Design the housing of a robot's wrist, a worm gear joint that tilts the hand. Measure from the output axis, at the middle of the worm wheel. The wheel is 70.5 mm across and 20 mm wide. The worm runs 42 mm below the axis, in two 17 x 30 x 7 bearings whose outer faces lie 46 mm to each side; a cap and a motor flange close its ends with four M4 screws each, on 26 x 42 mm. The output shaft's front bearing, 25 x 47 x 12, lies from 10 to 22 mm, with a 30 x 40 x 4 seal outside it. A cover on the other side carries the second bearing. The housing is carried by a square tube, 25 mm outside and 20 inside, whose mouth is 44 mm from the axis and whose centreline crosses it. The joint's peak torque is 56 N m, and the hand grips its load 203 mm from the axis. Stock tubes vary by some tenths, it works in rain, and 40 are needed yearly.

Bearing seats, worm bore and tube joint must keep their places to each other, so all are milled in one block of 7075-T6, then anodised.

The body is 54 mm thick with a round top of 44 mm radius. A 72 mm bore takes the wheel from the cover's side, and leaves an 8 mm wall with the cover's six M4 threads in its middle. The worm's bore goes straight through, so both its seats are in line.

A spigot 19.5 mm square and 36 mm long enters the tube. It is made small enough for the tightest tube and set off centre: two M5 screws draw it into one corner, which locates it on metal, and epoxy fills the other two sides. At the screw holes, 52 mm from the axis, its section modulus is about 860 mm³. A load in the grip that takes the joint's 56 N m is 276 N, and with the hand stretched out it bends the spigot there with 70 N m. That gives 81 MPa, about a sixth of the alloy's yield strength. A filled corner beside the round top backs the spigot's root.

CAD program (build123d, mm):

```python
"""Arm case. The wrist's. Two screws draw its spigot into a corner of the square tube, and epoxy fills the rest.

The output turns about Z and leaves toward +Z. The worm lies along X, below the axis toward -Y, and the tube is toward +X.
"""

import math
from build123d import *

def ring(radius, count, start=0):
    """Points evenly spaced on a circle."""
    return [polar(radius, start + 360 * k / count) for k in range(count)]


def polar(radius, angle):
    return (radius * math.cos(math.radians(angle)), radius * math.sin(math.radians(angle)))


def corners(dx, dy, x=0, y=0):
    """The four points dx and dy to each side of a centre."""
    return [(x + a * dx, y + b * dy) for a, b in ((1, 1), (-1, 1), (-1, -1), (1, -1))]


BEARINGS = {"6000": (10, 26, 8), "6001": (12, 28, 8), "6005": (25, 47, 12), "6805": (25, 37, 7), "6807": (35, 47, 7), "6907": (35, 55, 10), "6908": (40, 62, 12), "7903": (17, 30, 7), "32904": (20, 37, 12)}
SEATS = {name: outside - 0.01 for name, (_, outside, _) in BEARINGS.items()}  # a light press on the outer ring
LEAD_IN = 0.5
G36 = {"d": 36, "long": (42, 66, 16), "tail": 22, "pilot": 22, "bolts": ring(14, 4, 45), "m": 3, "shaft": (8, 25), "key": 3}
SMALL = {"module": 1.5, "teeth": 44, "face": 14, "worm": 18, "centres": 42, "radius": 44, "end": 44, "under": 20, "thrust": "7903", "shim": 22, "bolts": corners(13, 21), "motor": G36,
         "front": "6005", "seal": (30, 40, 4)}  # wrist
CASE_HALF = 27
HUB_HALF, SEAT_END = 10, 22  # the output bearings lie between these
SPIGOT, SPIGOT_L, SPIGOT_SCREW = 19.5, 36, 8
ARM_TUBE = 25
ARM_WALL = 2.5


def at(x=0, y=0, z=0, up=(0, 0, 1), along=None):
    """A frame whose Z points up and whose X points along."""
    return Plane((x, y, z), along or ((0, 1, 0) if abs(up[0]) > 0.9 else (1, 0, 0)), up).location


def outline(points):
    """A closed sketch through (x, y) corners; a third number rounds that corner."""
    with BuildSketch(mode=Mode.PRIVATE) as sketch:
        with BuildLine():
            Polyline([p[:2] for p in points], close=True)
        make_face()
        for x, y, radius in (p for p in points if len(p) > 2):
            fillet(sketch.vertices().sort_by_distance((x, y, 0))[0], radius)
    return sketch.sketch


def oblong(x, y, radius=0):
    """A rectangle between limits, with round corners."""
    return outline([(a, b, radius) if radius else (a, b) for a, b in ((x[0], y[0]), (x[1], y[0]), (x[1], y[1]), (x[0], y[1]))])


def pad(sketch, z0, z1, on=Location(), mode=Mode.ADD):
    """Extrudes a sketch from z0 to z1 of a frame."""
    extrude(sketch.moved(on * Pos(0, 0, z0)), z1 - z0, Plane(on).z_dir, mode=mode)


def pocket(sketch, z0, z1, on=Location()):
    pad(sketch, z0, z1, on, Mode.SUBTRACT)


def circles(d, points=((0, 0),)):
    with BuildSketch(mode=Mode.PRIVATE) as sketch:
        with Locations(*points):
            Circle(d / 2)
    return sketch.sketch


def turned(points, on=Location(), mode=Mode.ADD):
    """Revolves a half section of (diameter, z) corners about Z; a third number chamfers that corner."""
    with BuildSketch(Plane.XZ, mode=Mode.PRIVATE) as half:
        with BuildLine():
            Polyline([(p[0] / 2, p[1]) for p in points], close=True)
        make_face()
        for d, z, size in (p for p in points if len(p) > 2):
            chamfer(half.vertices().sort_by_distance((d / 2, z, 0))[0], size)
    revolve(half.sketch.moved(on), Axis.Z.located(on), mode=mode)


def holes(on, points, d, depth):
    """Holes down from a face. Tapped holes are drawn at the thread's diameter."""
    pocket(circles(d, points), -depth, 0, on)


def seat(on, d, depth):
    """A bore with a lead-in at its mouth."""
    turned([(0, 0), (d + 2 * LEAD_IN, 0), (d, -LEAD_IN), (d, -depth), (0, -depth)], on, Mode.SUBTRACT)


def arch(radius, under, half=None):
    """A round top about the origin on a foot that reaches down by under and is half wide to each side."""
    half = half or radius
    with BuildSketch(mode=Mode.PRIVATE) as sketch:
        Circle(radius)
        add(oblong((-half, half), (-under, 0)))
    return sketch.sketch


def wheel_room(size):
    """The diameter of a case's bore."""
    return size["module"] * (size["teeth"] + 4)


def cover_screws(size):
    return ring(size["radius"] / 2 + wheel_room(size) / 4, 6)


def end_face(size, side):
    """A face of the case where the worm's bore comes out."""
    return at(side * size["end"], -size["centres"], 0, (side, 0, 0))


def case_outline(size):
    return arch(size["radius"], size["centres"] + size["under"], size["end"])


def open_face(out=0):
    """The side of a case that its cover closes."""
    return at(z=-CASE_HALF - out, up=(0, 0, -1))


def gear_room(size):
    """What the case has inside: room for the wheel, and the bore for the worm and its bearings."""
    seat(open_face(), wheel_room(size), CASE_HALF + HUB_HALF)
    for side in (-1, 1):
        seat(end_face(size, side), SEATS[size["thrust"]], size["end"])  # 7903
        holes(end_face(size, side), size["bolts"], 4, 8)


def output_bore(size):
    """The seats of an arm joint's shaft, and the holes for its cover."""
    seat(at(z=HUB_HALF, up=(0, 0, -1)), SEATS[size["front"]], SEAT_END - HUB_HALF)  # 6005
    seat(at(z=CASE_HALF), size["seal"][1], CASE_HALF - SEAT_END)  # lip seal
    holes(open_face(), cover_screws(size), 4, 8)


def tube_faces(size, x):
    """The four faces of a square tube: +Z, -Y, -Z, +Y."""
    return [Rot(90 * k, 0, 0) * at(x, 0, size / 2) for k in range(4)]


corner = ARM_TUBE / 2 - ARM_WALL
with BuildPart() as case:
    pad(case_outline(SMALL), -CASE_HALF, CASE_HALF)
    pad(outline([(0, 0), (SMALL["end"], 0), (SMALL["end"], SMALL["radius"] * math.tan(math.radians(20))), polar(SMALL["radius"], 40)]), -CASE_HALF, CASE_HALF)
    gear_room(SMALL)
    output_bore(SMALL)
    pad(oblong((corner - SPIGOT, corner), (corner - SPIGOT, corner), 2), SMALL["end"], SMALL["end"] + SPIGOT_L, at(up=(1, 0, 0)))
    for face in tube_faces(2 * corner, SMALL["end"] + SPIGOT_SCREW)[::3]:
        holes(face, [(0, 0)], 5, SPIGOT)

result = case.part
```
